Behind the hub of a camera quadcopter, two of these plates, one above the other, form a tail that carries the battery and its plug. Measured aft from the rotors' centre, M3 screws tie each plate to the hub at 89 mm (15 mm either side of the centre line) and 108 mm (20 mm either side), and tie the two plates together at 210 mm (20 mm either side); the hub is 50 mm wide where they meet. A 16 mm wide strap rises through the lower plate at 160 mm, about 18 mm either side, and pulls down with 31 N in a hard landing, while two 2.5 mm cable ties hold the plug at 181 and 201 mm, 9 mm either side; build 400 a year.

The tail is a light cantilever that straps and ties must pass through. I rout it from 2 mm G10 sheet, 50 mm wide like the hub's end and 132 mm long, from 83 to 215 mm.

Three rows of five slots, each 24 x 4 mm on a 10 mm pitch, do the tying. The outer slots take the strap and the next ones in take the plug's ties, near both ends of the last row, where the slot ends stop the plug from sliding. The slots also remove about a fifth of the plate.

The weakest section is at the front of the first row, where 30 mm of width is left. If the lower plate had to carry the strap alone, 31 N x 41 mm over 20 mm³ would give 64 MPa, far below what G10 bears. One pattern serves both levels. A cross slot lies between the end screws.

The model, in CadQuery:

```python
"""Tail plate."""

import cadquery as cq

PLATE = 2                           # black glass-epoxy sheet
CLEAR_M3 = 3.2
TAIL_W, TAIL_FRONT, TAIL_END = 50, 83, 215
TAIL_ROOT_BOLT, RING_BOLT, TAIL_END_BOLT = (15, 89), (20, 108), (20, 210)
TAIL_SLOT_PITCH, TAIL_SLOT, TAIL_ROWS = 10, (24, 4), (129, 160, 191)


def both(*points):
    """Each point, then its mirror image across the craft's centre line."""
    return [(side * x, y) for x, y in points for side in (1, -1)]


result = (
    cq.Workplane("XY")
    .center(0, (TAIL_FRONT + TAIL_END) / 2)
    .rect(TAIL_W, TAIL_END - TAIL_FRONT)
    .extrude(PLATE)
    .edges("|Z")
    .fillet(5)
    .faces(">Z")
    .workplane(origin=(0, 0, PLATE))
    .pushPoints([(i * TAIL_SLOT_PITCH, y) for y in TAIL_ROWS for i in range(-2, 3)])
    .slot2D(*TAIL_SLOT, angle=90)
    .cutThruAll()
    .pushPoints([(0, TAIL_END_BOLT[1])])
    .slot2D(TAIL_SLOT[0], 3)
    .cutThruAll()
    .pushPoints(both(TAIL_ROOT_BOLT, RING_BOLT, TAIL_END_BOLT))
    .hole(CLEAR_M3)
)
```
